- Right half of a toy dinosaur's tail, which swings freely 8 degrees each way and stops softly on the rump.
- Datum: x rearward from the upright pivot, z from the floor, y from the middle plane, where the left half meets it.
- Pivot holes: 6.3 mm, in two 1.6 mm shelves of the body centred at z = 112.7 and 137.3.
- Rump: its end face is at x = 8 in the middle and leans forward 1.7 degrees outward, to x = 7.4 at 20 mm from the middle. It has an opening 21 mm wide, z 113.4 to 136.6.
- Spike strip between the halves: spikes 4.2 mm thick leave the top near x = 25, 52 and 81. Its 1.6 mm web hangs on two pegs of the left half, at (40, 131.5) and (68, 128).
- The left half has posts for 2.2 mm screws at (36, 119) and (84, 119), ending 3 and 1.5 mm short of the middle plane.
- Whole tail under 60 g and within 170 mm of the pivot.
- Survives a 750 mm fall; white, no paint; 100,000 a year.

Split along the middle, each half pulls straight from its mould with the armour bands on its outside. It is white ABS, 1.6 mm thick between the bands, 2.4 mm under them, 2 to 3 mm in the fin's upper prong and about 3 mm at the small side pad and in the walls of the fin's lower prong, and the spikes stay a separate colour without paint.

The root carries half of two 6 mm trunnions, one above and one below, which run in the body's shelves with 0.3 mm of play. If 60 g hangs 50 mm behind the pivot, the couple is 29 N mm, only 1.2 N on each trunnion. The front face leans back from the middle outward, so it reaches the rump only at about 8 degrees, and then lies within 2 degrees of flat against it.

Notches in the top edge take half of each spike with 0.15 mm of play. Two pegs end 1 mm from the middle plane, 0.2 mm off the strip's web, and keep it on the left half's pegs. Two screw bosses cross that plane to meet the left half's posts, with wells for the heads on this side. The forked fin ends 148 mm behind the pivot. Its upper prong is cored from the middle plane, which leaves 2 to 3 mm: solid, it would be up to 5 mm thick, three times the 1.6 mm wall, and would show sink marks and slow the moulding. The core opens into the hollows of the tail and the lower prong, so that no thin wall is left between them.

The model, in FreeCAD:

```python
"""Tail right.

x runs rearward with the pivot at x = 92, y is the height from the floor, and z runs across from the middle plane.
The half is drawn toward +z and mirrored at the end, so that it lies at -z."""

import math
import FreeCAD as App
import Part
from FreeCAD import Vector


def tan(degrees):
    return math.tan(math.radians(degrees))


THIN = 1.6
DRAFT, RIB_DRAFT, BEVEL = 1.5, 0.6, 20
SMALL_SCREW = 2.2  # tapping screws; each grips at least twice its diameter
PLAY = 0.15
TAIL = [(100.6, 141, (139, 8), (128, 18), (121, 19), (106, 13), 103),
        (125, 138, (136, 7), (126, 16), (120, 17), (104, 12), 101),
        (148, 135, (133, 6), (124, 14), (119, 15), (103, 10), 100),
        (185, 131, (130, 4), (123, 10), (119, 11), (106.5, 7), 104.5),
        (214, 128, (127, 3), (123, 6), (119, 6.5), (110, 3.5), 109)]
FIN = [[(188, 128, 3), (199, 138, 2), (229, 141, 1.5), (237, 137, 1.5), (228, 127, 3), (205, 124, 6), (220, 130, 4.5)],
       [(200, 129, 5), (231, 129, 2), (240, 125, 1.5), (218, 107, 2), (202, 106.5, 4), (206, 121, 9), (221, 122, 7)]]
FIN_CORE = [(190.5, 127, 1.4), (200.5, 135.7, 0.5), (225, 137, 0.5), (231, 134, 0.5), (222, 124, 1.5), (205, 124, 3.8)]  # hollows the upper prong; its lower edge lies in the rooms of the tail and the lower prong
TAIL_PLATES = [[(104, 146, 0), (111, 146, 0), (113, 124, 18), (104, 124, 19)], [(119, 144, 0), (136, 142, 0), (141, 123, 16), (117, 124, 18)],
               [(145, 140, 0), (165, 138, 0), (168, 123, 13), (146, 123, 15)], [(172, 137, 0), (188, 135, 0), (191, 123, 10), (172, 123, 13)],
               [(112, 119, 18), (152, 118, 15), (150, 113, 12), (114, 113, 15)], [(156, 120, 15), (196, 119, 10), (194, 115, 8), (156, 115, 13)],
               [(120, 110, 14), (156, 109, 12), (142, 104.5, 11), (122, 105, 12)]]
TAIL_PAD = [(151, 120.5, 16), (161, 120.5, 14.8), (160, 126, 13), (152, 126, 14)]
TAIL_SPIKES = [(117, 146), (144, 142), (173, 137.5)]
TAIL_SCREWS = [(128, 119, 16), (176, 119, 11)]  # on the right side
TAIL_PIVOT, TAIL_SWAY, TAIL_ROOT, TRUNNION = 92, 8, (114, 136), 6  # the root sways on two upright trunnions


def panel(points):
    corners = [Vector(*p) for p in points]
    return Part.Face(Part.makePolygon(corners + [corners[0]]))


def sewn(faces):
    skin = Part.makeCompound(faces)
    skin.sewShape()
    solid = Part.makeSolid(skin.Shells[0])
    if solid.Volume < 0:
        solid.reverse()
    return solid


def inset(points, by):
    """A polygon with every side moved inward: by one size, or by one for each side."""
    n = len(points)
    by = by if isinstance(by, list) else [by] * n
    sides = [(Vector(*points[k][:2]), Vector(*points[(k + 1) % n][:2])) for k in range(n)]
    turn = math.copysign(1, sum(a.cross(b).z for a, b in sides))
    inward = [Vector(0, 0, turn).cross(b - a).normalize() for a, b in sides]
    out = []
    for k, (corner, _) in enumerate(sides):
        p, q = inward[k - 1], inward[k]
        det = p.cross(q).z
        move = q * by[k] if abs(det) < 1e-3 else Vector(by[k - 1] * q.y - by[k] * p.y, by[k] * p.x - by[k - 1] * q.x, 0) / det
        out.append((corner.x + move.x, corner.y + move.y))
    return out


def tiers(points, *levels):
    """A pad through levels (z, inset) of one outline."""
    rings = [[(*p, z) for p in inset(points, by)] for z, by in levels]
    walls = [panel([a[k - 1], a[k], b[k], b[k - 1]]) for a, b in zip(rings, rings[1:]) for k in range(len(points))]
    return sewn([panel(rings[0]), *walls, panel(rings[-1])])


def pad(points, z0, z1, draft=DRAFT):
    """An outline at z0, drafted toward z1."""
    return tiers(points, (z0, 0), (z1, abs(z1 - z0) * tan(draft)))


def brick(x0, x1, y0, y1, z0, z1):
    return Part.makeBox(x1 - x0, y1 - y0, z1 - z0, Vector(x0, y0, z0))


def turned(profile, at=(0, 0)):
    """A profile (radius, z) turned about an upright axis."""
    face = panel([(at[0] + r, at[1], z) for r, z in profile])
    return face.revolve(Vector(at[0], at[1], 0), Vector(0, 0, 1), 360)


def post(at, d, tip, root, draft=RIB_DRAFT):
    """A boss or core pin: d at its tip, drafted toward its root."""
    return turned([(0, tip), (d / 2, tip), (d / 2 + abs(root - tip) * tan(draft), root), (0, root)], at)


def rod(a, b, d):
    a, b = Vector(*a), Vector(*b)
    return Part.makeCylinder(d / 2, (b - a).Length, a, b - a)


def facets(planes):
    """The corners of each face of the convex body behind the planes (normal, distance)."""
    out = []
    for k, (n, c) in enumerate(planes):
        u = n.cross(Vector(0.31, 0.53, 0.79)).normalize() * 2000
        v = n.cross(u)
        ring = [n * c + w for w in (u + v, v - u, -u - v, u - v)]
        for m, e in planes[:k] + planes[k + 1:]:
            over = [p.dot(m) - e for p in ring]
            cut = []
            for i, p in enumerate(ring):
                if over[i - 1] * over[i] < 0:
                    cut.append(ring[i - 1] + (p - ring[i - 1]) * over[i - 1] / (over[i - 1] - over[i]))
                if over[i] <= 0:
                    cut.append(p)
            ring = cut
        out.append([p for i, p in enumerate(ring) if (p - ring[i - 1]).Length > 1e-6])
    return out


def convex(planes, ease=0.0):
    """The convex body behind the planes; ease breaks its edges, but for those of the first plane."""
    rings = facets(planes)
    if ease:
        for i in range(1, len(rings)):
            for j in range(i + 1, len(rings)):
                shared = [p for p in rings[i] if any((p - q).Length < 1e-5 for q in rings[j])]
                if len(shared) == 2 and (shared[1] - shared[0]).Length > 3 and math.degrees(planes[i][0].getAngle(planes[j][0])) > 28:
                    n = (planes[i][0] + planes[j][0]).normalize()
                    planes = planes + [(n, n.dot(shared[0]) - ease * math.sin(n.getAngle(planes[i][0])))]
        rings = facets(planes)
    return sewn([panel(ring) for ring in rings if len(ring) > 2])


def flanks(points, draft):
    """Drafted planes through the outermost edges of the points."""
    points, planes = [Vector(*p) for p in points], []
    for a in points:
        for b in points:
            out = (b - a).cross(Vector(0, 0, 1))
            if out.Length > 1e-6 and all(out.dot(p - a) < -1e-6 or abs(out.dot(p - a)) <= 1e-6 and (p - a).dot(b - p) >= 0 for p in points):
                out.normalize()
                up = out.cross(b - a).normalize()
                lean = max(min(math.sin(math.radians(draft)) / up.z, 0.7), -0.7)
                n = out * math.sqrt(1 - lean ** 2) + up * lean
                planes.append((n, max(n.dot(a), n.dot(b))))
    return planes


def gem(points, wall=0.0, base=0.0, draft=DRAFT, ease=0.0):
    """A faceted boss over the points, with drafted flanks down to the height base; with wall, the room in it."""
    corners, tops = [Vector(*p) for p in points], []
    triples = [(a, b, c) for i, a in enumerate(corners) for j, b in enumerate(corners[i + 1:], i + 1) for c in corners[j + 1:]]
    for a, b, c in triples:
        n = (b - a).cross(c - a)
        size = n.Length
        n = n * math.copysign(1 / max(size, 1e-9), n.z)
        if n.z > math.sin(math.radians(draft + 1)) and all(n.dot(p - a) < 1e-6 for p in corners):
            tops.append((size, n, n.dot(a)))
    planes = flanks(points, draft)
    for _, n, c in sorted(tops, key=lambda t: -t[0]):
        if all(math.degrees(n.getAngle(m)) > 5 for m, _ in planes):
            planes.append((n, c))
    return convex([(Vector(0, 0, -1), -base)] + [(n, c - wall) for n, c in planes], 0 if wall else ease)


def fence(points, bevel=BEVEL):
    """The outline of an armour plate: bevelled planes through points on the skin."""
    skirt = [(n, c + 1.2) for n, c in flanks(points, DRAFT)]
    return convex([(Vector(0, 0, -1), 0), (Vector(0, 0, 1), max(p[2] for p in points) + 6), *flanks(points, bevel), *skirt])


def eased(rows):
    """A curve through the rows that never overshoots them, as a function of 0 to 1."""
    steps = [math.hypot(b[0] - a[0], max(abs(v - u) for u, v in zip(a[1:], b[1:]))) for a, b in zip(rows, rows[1:])]
    rates = [[(v - u) / h for u, v in zip(a, b)] for a, b, h in zip(rows, rows[1:], steps)]
    slopes = [rates[0], *([2 * p * q / (p + q) if p * q > 0 else 0 for p, q in zip(a, b)] for a, b in zip(rates, rates[1:])), rates[-1]]

    def row(share):
        s, k = share * sum(steps), 0
        while k < len(steps) - 1 and s > steps[k]:
            s, k = s - steps[k], k + 1
        t, h = s / steps[k], steps[k]
        return [(1 + 2 * t) * (1 - t) ** 2 * a + t * (1 - t) ** 2 * h * p + t * t * (3 - 2 * t) * b + t * t * (t - 1) * h * q for a, b, p, q in zip(rows[k], rows[k + 1], slopes[k], slopes[k + 1])]
    return row


def bezier(*poles):
    curve = Part.BezierCurve()
    curve.setPoles(list(poles))
    return curve.toShape()


def flow(rows, wall=0.0, soft=0.3, lean=(0.03, 0.03), count=14):
    """A flowing half body on z = 0, lofted along x through rows (station, first edge, corners (across, z) ..., last edge).
    soft: the share of each side that a corner rounds; lean: the draft of the two ends; with wall, the room in it."""
    row = eased([(r[0], r[1], 0, *(v for corner in r[2:-1] for v in corner), r[-1], 0) for r in rows])
    outline = lambda r: [Vector(u, z, 0) for u, z in zip(r[1::2], r[2::2])]
    inside = [s / 1000 for s in range(1001) if rows[0][0] + wall - 1e-6 <= row(s / 1000)[0] <= rows[-1][0] - wall + 1e-6]
    wires = []
    for k in range(count):
        share = inside[0] + (inside[-1] - inside[0]) * k / (count - 1)
        here, before, after = row(share), row(share - 0.01), row(share + 0.01)
        corners, by = outline(here), []
        for i in range(len(corners) - 1):
            across = Vector(0, 0, 1).cross(corners[i + 1] - corners[i]).normalize()
            drift = sum(across.dot(outline(after)[j] - outline(before)[j]) for j in (i, i + 1)) / 2
            by.append(wall * min(math.hypot(1, drift / (after[0] - before[0])), 1.5))
        tilt = lean[0] * (1 - k / (count - 1)) - lean[1] * k / (count - 1)
        points = [Vector(here[0] + tilt * z, u, z) for u, z in inset([(c.x, c.y) for c in corners], by + [0])]
        edges, start = [], points[0]
        for a, b, c in zip(points, points[1:], points[2:]):
            enter, leave = b + (a - b) * soft, b + (c - b) * soft
            edges += [Part.makeLine(start, enter), bezier(enter, b, leave)]
            start = leave
        wires.append(Part.Wire([*edges, Part.makeLine(start, points[-1]), Part.makeLine(points[-1], points[0])]))
    loft = Part.makeLoft(wires, True, False, False, 8)
    # a true plane at z = 0 lets the rim become one face
    foot = min(loft.Faces, key=lambda f: f.CenterOfMass.z)
    flat = Part.makeFace(foot.OuterWire, "Part::FaceMakerBullseye")
    return sewn([f for f in loft.Faces if not f.isSame(foot)] + flat.Faces)


def plates(raised, outlines):
    """Armour plates: what the outlines fence in of a raised skin."""
    return [s for points in outlines for s in raised.common(fence(points)).Solids]


def shell_screws(spots, d):
    """Bosses and their holes for screws that close two half shells from the right; spots: (x, height, depth of the skin)."""
    bosses, holes = [], []
    for x, h, depth in spots:
        meet = screw_level(depth)
        bosses.append(post((x, h), 2 * d + 3, -meet - 1, depth + 12))
        holes.append(turned([(0, -meet - 2), (d + 0.15, -meet - 2), (d + 0.15, -meet), (d / 2 + 0.15, -meet), (d / 2 + 0.15, THIN - meet), (d + 0.1, THIN - meet),
                             (d + 0.1 + (depth + 20 + meet) * tan(RIB_DRAFT), depth + 20), (0, depth + 20)], (x, h)))
    return bosses, holes


def screw_level(depth):
    """Where the two bosses of a shell screw meet."""
    return max(depth - 13, 1.5)


TAIL_LEAN = tan(TAIL_SWAY) - 0.06  # the tail's front face meets the rump at full sway
SPIKE_PEGS = [(132, 131.5), (160, 128)]


def tail_form(wall=0.0):
    low, high = TAIL_ROOT
    root = gem([(TAIL_PIVOT - 4, low + 0.2, 6), (TAIL_PIVOT - 4, high - 0.2, 6), (108, low + 0.2, 9), (108, high - 0.2, 9)], wall, draft=1)
    fins = [gem(g, wall + 1.2 * bool(wall), ease=0.5) for g in FIN[bool(wall):]]
    return flow(TAIL, wall, 0.25, (TAIL_LEAN, 0.03)).fuse([root, *fins])


def spike_outline(x, h):
    return [(x - 11, h - 9), (x - 9, h - 3.5), (x - 2, h), (x + 2, h - 0.5), (x + 3.5, h - 3), (x + 2.5, h - 12), (x - 11, h - 12)]


def tail_notches():
    return [pad(inset(spike_outline(*at), -PLAY), -2, 2.3, RIB_DRAFT) for at in TAIL_SPIKES]


bosses, holes = shell_screws(TAIL_SCREWS, SMALL_SCREW)
pegs = [post(at, 2.4, 1, 20) for at in SPIKE_PEGS]

half = tail_form()
half = half.fuse([*plates(flow(TAIL, -0.8, 0.25, (TAIL_LEAN, 0.03)), TAIL_PLATES), gem(TAIL_PAD, base=9, draft=BEVEL)])
trunnions = rod((TAIL_PIVOT, TAIL_ROOT[0] - 3, 0), (TAIL_PIVOT, TAIL_ROOT[1] + 3, 0), TRUNNION).common(brick(80, 100, 100, 150, 0, 5))
half = half.fuse(trunnions).removeSplitter()
half = half.cut(tail_form(THIN))
half = half.cut(gem(FIN_CORE, base=-1))

# the bosses and pegs end within the wall
beyond = brick(110, 195, 90, 160, 1, 60).cut(flow(TAIL, THIN / 2, 0.25, (TAIL_LEAN, 0.03)))
half = half.fuse([s for p in bosses + pegs for s in p.cut(beyond).Solids])
half = half.cut(tail_notches() + holes).removeSplitter()

result = half.mirror(Vector(0, 0, 0), Vector(0, 0, 1))
Part.show(result)
```
